Where the roof of a kit greenhouse meets the side wall, something must close the joint between the panes and lead the rain away. 6,000 are needed a year.

Datum: the fold line, where the inner planes of wall and 54° roof meet.
- A rail inside the fold has a groove, open at its ends: 9.8 mm wide and 2.8 mm deep, with a 3.4 mm mouth and its floor 7.2 mm inside the fold.
- Roof panes, 6 mm thick, come down to 5 mm from the fold and must rest there. Wall panes end 9 mm below it. All inner faces lie 20.2 mm outside the inner planes.
- Frame bars stop 18 mm from the fold; their outer faces are 28 mm out.
- The end walls' outer faces are 3656 mm apart. Moulded caps close both ends, each held by two 4.2 mm tapping screws. The rain leaves through a spout in each cap, of 14 mm bore, with its lowest point 50.7 mm below the fold.
- Rain: 39 ml/s in a heavy shower. None may stand against a pane's foot.
- No sealant.

Without sealant the joint has to work like a shingle. One skin starts under the roof pane, crosses the fold and ends over the wall pane's head, so water always lands on something further out. I extrude skin, trough and fixing foot as a single 6063-T6 section, so no seam is left between them.

The foot, 9 mm wide and 2 mm thick, slides into the rail's groove from the end. A rib stops the roof pane 5 mm from the fold and leaves 4.5 mm open beneath it. Water that gets behind the rib reaches a small gallery, which 24 holes of 4 mm empty outward. Together they pass about 54 ml/s.

The trough is 44 mm wide and 38 mm deep, with walls of 1.3 mm, and lies against the bars' outer faces. Two open screw ports, one on the foot's stem and one at the trough's front edge, take the caps' screws, so the ends only need sawing.

CAD program (CadQuery, mm):

```python
"""Gutter."""

from math import cos, radians, sin, sqrt, tan
import cadquery as cq

GUTTER_W = 44
STEEP, SHALLOW = 54, 18  # pitches of the two roof slopes, which are equally long
FOLD = STEEP - SHALLOW  # eave, knee and ridge all turn by this angle
BAYS, BAY = 6, 595  # a side has six bays, a gable four
BAR_D, WALL, LIP = 28, 1.3, 2
GROOVE = 6.5
SLOT_IN = 15
END = 18
PORT = 3.3
PORT_Y = 6
GUTTER_PORT = (14, BAR_D + GUTTER_W - 3.7)
FOOT_W = 9
FOOT_Y = -6.8
WEEP_D, WEEP_PITCH, GALLERY = 4, BAY / 4, 3  # the gallery behind a panel's foot ends so far past the fold
GUTTER_FLOOR = 52

HALF_L = BAYS * BAY / 2 + SLOT_IN
GLASS_Y = BAR_D - WALL - GROOVE  # inner face of the glazing
CAPPING_L, CAPPING_SEAT = 2 * (HALF_L + BAR_D), 5
PORT_R = (PORT + 2 * LIP + 0.1) / 2

# section planes: square to the fold, and along the slopes above and below it
SQUARE = cq.Workplane("XY")
UPPER = SQUARE.transformed(rotate=(0, 0, FOLD / 2))
LOWER = SQUARE.transformed(rotate=(0, 0, -FOLD / 2))


def rect(plane, x0, x1, y0, y1):
    return (
        plane.moveTo((x0 + x1) / 2, (y0 + y1) / 2)
        .rect(x1 - x0, y1 - y0)
        .extrude(CAPPING_L / 2, both=True)
    )


def disc(plane, x, y, d):
    return plane.moveTo(x, y).circle(d / 2).extrude(CAPPING_L / 2, both=True)


def capping_foot():
    """Slides into the rail; its port takes an end cap's screw."""
    return (
        rect(SQUARE, -WALL, WALL, FOOT_Y, GLASS_Y)
        .union(rect(SQUARE, -FOOT_W / 2, FOOT_W / 2, FOOT_Y, FOOT_Y + LIP))
        .union(disc(SQUARE, 0, PORT_Y, 2 * PORT_R))
        .cut(disc(SQUARE, 0, PORT_Y, PORT))
        .cut(rect(SQUARE, 0, PORT + LIP / 2, PORT_Y - PORT / 4, PORT_Y + PORT / 4))
    )


def flashing():
    """Laps a knee or eave like a shingle: one skin runs from under the panel above to over the panel below.
    A rib holds the upper panel's foot off the weeps, and leaves a gallery open along it"""
    fold = radians(FOLD)
    lap = (BAR_D * cos(fold) - GLASS_Y) / sin(fold)  # where the skin meets the lower slope's face
    return (
        rect(UPPER, 0.5 - END, lap * cos(fold) + BAR_D * sin(fold), GLASS_Y - WALL, GLASS_Y)
        .union(rect(UPPER, GALLERY, GALLERY + WALL, GLASS_Y, BAR_D))
        .union(rect(UPPER, 3 - END, GALLERY, BAR_D - WALL, BAR_D))
        .union(rect(UPPER, -CAPPING_SEAT, WALL - CAPPING_SEAT, GLASS_Y + WEEP_D + 0.5, BAR_D))
        .union(rect(LOWER, lap, END - 0.5, BAR_D - WALL, BAR_D))
        .union(rect(LOWER, -GLASS_Y * tan(fold / 2), END - 0.5, GLASS_Y - WALL, GLASS_Y))
        .union(capping_foot())
    )


def trough():
    """The gutter, x down the wall, with a screw port along its front lip."""
    x, y = GUTTER_PORT
    front = BAR_D + GUTTER_W
    return (
        LOWER.moveTo(x, BAR_D)
        .lineTo(GUTTER_FLOOR, BAR_D)
        .lineTo(GUTTER_FLOOR, front - 12)
        .lineTo(24, front)
        .lineTo(x, front)
        .threePointArc((x, y - PORT_R), (x + sqrt(PORT_R**2 - (PORT_R - WALL) ** 2), front - WALL))
        .lineTo(24 - WALL / 3, front - WALL)
        .lineTo(GUTTER_FLOOR - WALL, front - WALL - 12 + WALL / 3)
        .lineTo(GUTTER_FLOOR - WALL, BAR_D + WALL)
        .lineTo(x, BAR_D + WALL)
        .close()
        .extrude(CAPPING_L / 2, both=True)
        .cut(disc(LOWER, x, y, PORT))
        .cut(rect(LOWER, x - PORT / 4, x + PORT / 4, y - PORT - LIP / 2, y))
    )


def weeps():
    """They drain the gallery at the level of its floor, over the panels below"""
    at = UPPER.plane.toWorldCoords((GALLERY - 0.5, GLASS_Y + WEEP_D / 2 + 0.2, 0))
    return (
        cq.Workplane(cq.Plane(at, xDir=(0, 0, 1), normal=UPPER.plane.xDir))
        .rarray(WEEP_PITCH, 1, round(BAYS * BAY / WEEP_PITCH), 1)
        .circle(WEEP_D / 2)
        .extrude(WALL + 1)
    )


result = flashing().union(trough()).cut(weeps())
```
